At the front of a school football robot, this part pushes the ball and is the first thing to meet the pitch wall. Heights are from the floor, depths from the vertical mounting face.

1. The ball is 42 mm across and should stay in front while the robot turns.
2. Mounting: three M3 screws at 39.5 mm height, at the centre and 33 mm to each side.
3. The front axle is 53.5 mm behind the face, the rear one 133 mm behind that. Cable covers 10 mm high must pass underneath, and the part must not touch the floor when the rear wheels stand on one.
4. A distance sensor above reaches 40 mm ahead of the face when it looks forward, and 49.4 mm when it is turned about 50 degrees to either side. The wall should meet this part first.
5. Worst hit: an estimated 48 N straight back on one side.
6. Room: 170 mm wide, 80 mm ahead.

Make 1,000 a year.

The hit decides the material. I use 1.5 mm S355, laser-cut and folded at 2.5 mm inside radius.

A flat back 78 mm wide takes the screws. Wings run out at 45 degrees, and short tips turn straight ahead, giving a mouth 147 mm wide inside. The tips end 52.2 mm ahead of the mounting face, 12 mm beyond the forward-looking sensor, and a ball against the back lies behind the tips' ends. The sensor turned about 50 degrees sets their length: they stand 2.8 mm ahead of it. Tips 5 mm shorter would still pass the forward-looking sensor, but would end 2.2 mm behind the turned one, which would then meet the wall first.

The lower edge is 12.5 mm above the floor. With the rear wheels on a 10 mm cover the tips dip 7.9 mm and still clear the floor by 4.6. The arch in the middle rises to 19.5 mm, below the ball's centre at 21.

Three upright slots pierce each wing. At the first, 12.4 mm of height remains, 29 mm inboard of the tip. It yields at 355 x 12.4 x 1.5² / 6 / 29 = 57 N, a thin margin over 48 N that needs a test. Mild steel would bend near 30 N.

The model, in FreeCAD:

```python
"""Scoop."""

import FreeCAD as App
import Part
from FreeCAD import Vector

SHEET, PLATE = 1, 1.5  # thickness of the deck that carries this part, and of this part
BEND_R, SCOOP_BEND_R = 1, 2.5  # inside
OUTER_R = BEND_R + SHEET
EDGE_R = 1
M3_HOLE = 3.4
WHEEL_D = 65
AXLE_Z = WHEEL_D / 2
FLANGE_HOLE_DROP = 6.5
LOWER_Z = AXLE_Z + 12.5  # underside of that deck, from the floor
END_HOLE_PITCH = 16.5
SCOOP_Z, SCOOP_H, SCOOP_BACK_W = 12.5, 30, 78
WING_ANGLE, WING_L, WING_END_H = 45, 45.5, 18
TIP_L, TIP_H = 16, 14  # long enough to meet the wall before the turned sensor does
WING_SLOTS, WING_SLOT_W, WING_SLOT_FOOT = ((6, 16), (11, 11), (16, 7)), 2.5, 3  # place and height
SCOOP_ARCH_W, SCOOP_ARCH_H = 52, 7


def plate(length, start_h, end_h):
    """A flat leaf: x runs away from its bend, y is up."""
    points = [Vector(0, 0, 0), Vector(length, 0, 0), Vector(length, end_h, 0), Vector(0, start_h, 0)]
    return Part.Face(Part.makePolygon(points + points[:1])).extrude(Vector(0, 0, PLATE))


def slot(x, height):
    r = WING_SLOT_W / 2
    low, high = WING_SLOT_FOOT + r, WING_SLOT_FOOT + height - r
    edges = [
        Part.Arc(Vector(x - r, low, 0), Vector(x, low - r, 0), Vector(x + r, low, 0)).toShape(),
        Part.LineSegment(Vector(x + r, low, 0), Vector(x + r, high, 0)).toShape(),
        Part.Arc(Vector(x + r, high, 0), Vector(x, high + r, 0), Vector(x - r, high, 0)).toShape(),
        Part.LineSegment(Vector(x - r, high, 0), Vector(x - r, low, 0)).toShape(),
    ]
    return Part.Face(Part.Wire(edges)).extrude(Vector(0, 0, PLATE))


def flange(height, angle, leaf):
    """The bend, the leaf beyond it and all that is folded from that leaf."""
    pivot = Vector(0, 0, SCOOP_BEND_R + PLATE)
    axis = Vector(0, -1, 0)
    points = [Vector(0, 0, 0), Vector(0, height, 0), Vector(0, height, PLATE), Vector(0, 0, PLATE)]
    section = Part.Face(Part.makePolygon(points + points[:1]))
    bend = section.revolve(pivot, axis, angle)
    beyond = App.Placement(Vector(0, 0, 0), App.Rotation(axis, angle), pivot)
    return bend.fuse(leaf.transformed(beyond.toMatrix()))


LEAF_HOLE = FLANGE_HOLE_DROP - OUTER_R
LOWER_LEAF_Z = LOWER_Z - BEND_R


def scoop_sheet():
    """Drawn from the front: y is up from the lower edge, z is forward."""
    back = Part.makeBox(SCOOP_BACK_W, SCOOP_H, PLATE, Vector(-SCOOP_BACK_W / 2, 0, 0))
    arch_r = (SCOOP_ARCH_W**2 / 4 + SCOOP_ARCH_H**2) / (2 * SCOOP_ARCH_H)
    cuts = [Part.makeCylinder(arch_r, PLATE, Vector(0, SCOOP_ARCH_H - arch_r, 0))]
    hole_y = LOWER_LEAF_Z - LEAF_HOLE - SCOOP_Z
    for n in range(-2, 3):
        cuts.append(Part.makeCylinder(M3_HOLE / 2, PLATE, Vector(n * END_HOLE_PITCH, hole_y, 0)))
    back = back.cut(cuts)

    wing = plate(WING_L, SCOOP_H, WING_END_H)
    wing = wing.cut([slot(x, height) for x, height in WING_SLOTS])

    tip = plate(TIP_L, WING_END_H, TIP_H)
    corners = [
        e for e in tip.Edges
        if abs(e.CenterOfMass.x - TIP_L) < 0.01 and abs(e.CenterOfMass.z - PLATE / 2) < 0.01
    ]
    tip = tip.makeFillet(EDGE_R, corners)

    kink = flange(WING_END_H, 90 - WING_ANGLE, tip)
    wing = wing.fuse(kink.translated(Vector(WING_L, 0, 0)))
    side = flange(SCOOP_H, WING_ANGLE, wing)
    other_side = side.mirror(Vector(0, 0, 0), Vector(1, 0, 0))
    sides = [
        side.translated(Vector(SCOOP_BACK_W / 2, 0, 0)),
        other_side.translated(Vector(-SCOOP_BACK_W / 2, 0, 0)),
    ]
    return back.multiFuse(sides).removeSplitter()


result = scoop_sheet()
Part.show(result)
```
